- One shaft drives both lifting bars of a gantry.
- Datum: its end in the gearbox. Gearbox and pinion bores are 40 H7, the bearing's is 40 mm and the sleeves' 40.5 mm; keys are 12 x 8.
- 0 to 118 mm: the gearbox's hollow shaft, with a key 100 mm long.
- 153 to 213 mm: near pinion. 213 to 543: a sleeve. 543 to 592: ring of the only other bearing. 592 to 623: a sleeve. 623 to 683: far pinion. Pinion keys are 50 mm long.
- An M12 countersunk screw, 30 mm long, with a 10 mm washer clamps this row from the far end, toward the gearbox. The shaft must not touch the washer.
- Torque: 570 Nm rated, 1,140 Nm peak, half to each pinion. Each pinion's tooth force is then 12.1 kN; the far one acts 67 mm beyond the bearing.
- Everything but gearbox and bearing must slide on by hand.
- 30 a year.

Peak torque of 1,140 Nm puts 91 MPa of shear in a plain 40 mm shaft. At the bearing, where half the torque passes, the far pinion bends it with 12.1 kN x 67 mm = 0.81 kNm, or 129 MPa. Keyways raise the local stress, so the steel is 42CrMo4.

The row of hubs needs something to be clamped against. A collar, 50 mm across and 15 long, ends at 153 mm. The shaft is turned from bar of the collar's size, so collar and shaft are one piece. The collar meets the shaft in two corners, where the full torque passes. Sharp corners raise the stress there, and a grinding wheel can't cut them, so both have a radius of 0.6 mm; the 1 mm chamfer in the near pinion's bore clears it.

It is ground to 39.98 mm, and every hub slides on with 0.02 mm of play. The length is 682 mm, 1 less than the row, so the washer presses on the pinion and not on the shaft. The end thread is 24 mm deep for the 19 mm of screw that enters it.

Three closed keyways, 5 mm deep, hold their keys captive. Both ends are chamfered 1 mm to lead the hubs on.

The model, in FreeCAD:

```python
"""Cross shaft."""

import math
import FreeCAD as App
import Part
from FreeCAD import Vector

RACK_W = 40
SHAFT_D = 40
HUB_L = 20
KEY = (12, 8, 50)
KEY_DEPTH = 5
HUB_PROUD = 1
END_THREAD = 24
COLLAR = (50, 15)
COLLAR_R = 0.6  # in both corners; clears the 1 mm chamfer in the near pinion's bore
GREASER_OUT = 45
ROLLER_H = 51
CAR_Y = 3100
BAR_PITCH = 470
BAR_TRACK_WEB = 14
BAR_CORE = (100, 60, 4, 8)
BAR_Y = (CAR_Y - BAR_PITCH / 2, CAR_Y + BAR_PITCH / 2)
BAR_WEB = BAR_CORE[1] / 2 + BAR_TRACK_WEB
SIDE_Y = BAR_WEB + ROLLER_H
SHAFT_Y = 2642
LIFT_RACK_Y = GREASER_OUT - SIDE_Y
COARSE = {4: 0.7, 5: 0.8, 6: 1, 8: 1.25, 10: 1.5, 12: 1.75, 16: 2, 20: 2.5}
X = Vector(1, 0, 0)
Z = Vector(0, 0, 1)


def thread(d, at, along, depth):
    """A blind thread is drilled three pitches deeper."""
    pitch = COARSE[d]
    core, floor = (d - pitch) / 2, depth + 3 * pitch
    hole = Part.makeCylinder(d / 2, depth, at, along)
    drill = Part.makeCylinder(core, floor, at, along)
    tip = Part.makeCone(core, 0, core * math.tan(math.radians(31)), at + along * floor, along)
    return hole.multiFuse([drill, tip]).removeSplitter()


PINION_L, PINION_Y = RACK_W + HUB_L, [y + LIFT_RACK_Y - RACK_W / 2 for y in BAR_Y]
SHAFT_L, SHOULDER_Z, SHAFT_FIT = PINION_Y[1] + PINION_L - HUB_PROUD - SHAFT_Y, PINION_Y[0] - SHAFT_Y, 0.02
KEY_Z, GEARBOX_KEY_Z, GEARBOX_KEY_L = PINION_L / 2, 56, 100
KEYWAYS = [(GEARBOX_KEY_Z, GEARBOX_KEY_L)] + [(y - SHAFT_Y + KEY_Z, KEY[2]) for y in PINION_Y]  # middle, length
SHAFT_THREAD = thread(12, Z * SHAFT_L, Z * -1, END_THREAD)


def keyway(middle, length):
    x, r = SHAFT_D / 2 - KEY_DEPTH, KEY[0] / 2
    low, high = middle - length / 2 + r, middle + length / 2 - r
    a, b = Vector(x, -r, low), Vector(x, -r, high)
    c, d = Vector(x, r, high), Vector(x, r, low)
    slot = Part.Wire([
        Part.LineSegment(a, b).toShape(),
        Part.Arc(b, Vector(x, 0, high + r), c).toShape(),
        Part.LineSegment(c, d).toShape(),
        Part.Arc(d, Vector(x, 0, low - r), a).toShape(),
    ])
    return Part.Face(slot).extrude(X * KEY[1])


part = Part.makeCylinder((SHAFT_D - SHAFT_FIT) / 2, SHAFT_L)
part = part.makeChamfer(1, [e for e in part.Edges if isinstance(e.Curve, Part.Circle)])
collar = Part.makeCylinder(COLLAR[0] / 2, COLLAR[1], Vector(0, 0, SHOULDER_Z - COLLAR[1]))
part = part.fuse(collar).removeSplitter()
rims = [e for e in part.Edges if isinstance(e.Curve, Part.Circle)]
part = part.makeFillet(COLLAR_R, [
    e for e in rims
    if e.Curve.Radius < SHAFT_D / 2 and SHOULDER_Z - COLLAR[1] - 1 < e.CenterOfMass.z < SHOULDER_Z + 1
])
for middle, length in KEYWAYS:
    part = part.cut(keyway(middle, length))
part = part.cut(SHAFT_THREAD)

result = part
Part.show(result)
```
